- Inside a robot's hand, thin motor and encoder leads bend with every tilt of the wrist, ±115° at up to 240°/s. This piece takes their pull, so that none reaches the motor's plugs.
- Datum: rear face of the hand's front plate, on the motor's axis. An M4 thread lies 36 mm above the axis.
- The motor is 60 mm square, in a pocket whose edge is 31 mm above the axis, and ends 86 mm behind the plate.
- Its two sockets lie between 29 and 41 mm above the axis, open to the rear, 24 and 34 mm behind the plate. The plugged leads need about 45 mm to straighten.
- The housing's inner wall is 47.5 mm above the axis.
- Pull: about 10 N at the leads. 600 a year.

The leads must be held well behind the sockets, yet the only thread is in front of them. So the bracket reaches over the plugs: a short foot under the M4 screw and a leg 90 mm long, bent from 2 mm S235.

Height is tight. The leg's outer face lies 44.5 mm above the axis, 3 mm under the housing's wall, and its inner face clears the sockets by 1.5 mm. The foot stops at 31 mm, at the edge of the motor's pocket.

Two closed slots, 2.5 × 6.5 mm and 8 mm apart, sit 80 mm from the plate. That leaves 46 mm behind the farther socket. A tie threaded through a closed slot cannot slip off the end.

The leg is 16 mm wide. A pull of 10 N at 80 mm gives 800 N mm on 10.7 mm³, or 75 MPa at the bend, a third of the yield. Tumbling rounds the edges beside the wires, and zinc keeps off rust.

The model, in build123d:

```python
"""J6 tie bracket.

The origin is at the M4 screw on the plate's rear face, 36 mm above the motor's axis; z points to the rear, y down toward the axis.
"""

import math
from build123d import *

CLEAR = {3: 3.4, 4: 4.5, 5: 5.5, 6: 6.6, 8: 9, 10: 11, 12: 13.5, 14: 15.5, 16: 18}


def polar(radius, angle, centre=(0, 0)):
    return centre[0] + radius * math.cos(math.radians(angle)), centre[1] + radius * math.sin(math.radians(angle))


def tie_slots(u, v, apart):
    wide, long = TIE_SLOT
    return [[(u + s * apart / 2, v + t * (long - wide) / 2, wide / 2) for t in (-1, 1)] for s in (-1, 1)]


TIE_SLOT, TIE_SLOTS_APART, TIE_FROM_TIP = (2.5, 6.5), 8, 10  # the cable ties are threaded through closed slots
HEEL_CORNER = 2
J6_TIE_BRACKET = (16, 2, 8.5, 5, 90)
AXES = {"x": (Vector(0, 1, 0), Vector(0, 0, 1), Vector(1, 0, 0)),
        "y": (Vector(1, 0, 0), Vector(0, 0, 1), Vector(0, 1, 0)),
        "z": (Vector(1, 0, 0), Vector(0, 1, 0), Vector(0, 0, 1))}
CUT = Mode.SUBTRACT


def spot(axis, point, w):
    u, v, n = AXES[axis]
    return u * point[0] + v * point[1] + n * w


def arcs(circles, grow=0):
    """For each circle of an outline: where the band meets it, its middle, where it leaves, and the radius."""
    normals = []
    for (u, v, r), (p, q, s) in zip(circles, circles[1:] + circles[:1]):
        normals.append(math.degrees(math.atan2(q - v, p - u) - math.acos((r - s) / math.hypot(p - u, q - v))))
    out = []
    for k, (u, v, r) in enumerate(circles):
        sweep = (normals[k] - normals[k - 1]) % 360 - (360 if r < 0 else 0)
        out.append((*(polar(r + grow, normals[k - 1] + f * sweep, (u, v)) for f in (0, 0.5, 1)), r + grow))
    return out


def band(axis, circles, w, grow=0):
    bends, edges = arcs(circles, grow), []
    for (a, m, b, _), following in zip(bends, bends[1:] + bends[:1]):
        edges += [Edge.make_three_point_arc(*(spot(axis, p, w) for p in (a, m, b))), Edge.make_line(spot(axis, b, w), spot(axis, following[0], w))]
    return Wire(edges)


def slab(axis, circles, start, end, draft=0, edge=0, grow=0):
    """An outline drawn from start to end, narrowing by the draft, with the edge at its end rounded."""
    if draft:
        solid = Solid.make_loft([band(axis, circles, start, grow), band(axis, circles, end, grow - abs(end - start) * math.tan(math.radians(draft)))], True)
    else:
        solid = Solid.extrude(Face(band(axis, circles, start, grow)), AXES[axis][2] * (end - start))
    return solid.fillet(edge, [e for e in solid.edges() if abs(e.center().dot(AXES[axis][2]) - end) < 1e-4]) if edge else solid


def angle_strip(wide, thick, face, heel, high, corner):
    """A foot on z = 0 from y = face to heel, and a leg bent up at the face; the inner radius is one thickness."""
    with BuildPart() as part:
        with BuildSketch(Plane.YZ) as side:
            Polygon((face, 0), (heel, 0), (heel, thick), (face + thick, thick), (face + thick, high), (face, high), align=None)
            fillet(side.vertices().sort_by_distance((face, 0, 0))[0], 2 * thick)
            fillet(side.vertices().sort_by_distance((face + thick, thick, 0))[0], thick)
        extrude(amount=wide / 2, both=True)
        fillet(part.edges().filter_by(Axis.Y).group_by(Axis.Z)[-1], corner)
        fillet(part.edges().filter_by(Axis.Z).group_by(Axis.Y)[-1], HEEL_CORNER)
    return part.part


size = J6_TIE_BRACKET
screw = 4

wide, thick, toe, heel, leg = size
with BuildPart() as part:
    add(angle_strip(wide, thick, -toe, heel, leg, HEEL_CORNER))
    Hole(CLEAR[screw] / 2)
    add([slab("y", slot, -toe, thick - toe) for slot in tie_slots(0, leg - TIE_FROM_TIP, TIE_SLOTS_APART)], mode=CUT)

result = part.part
```
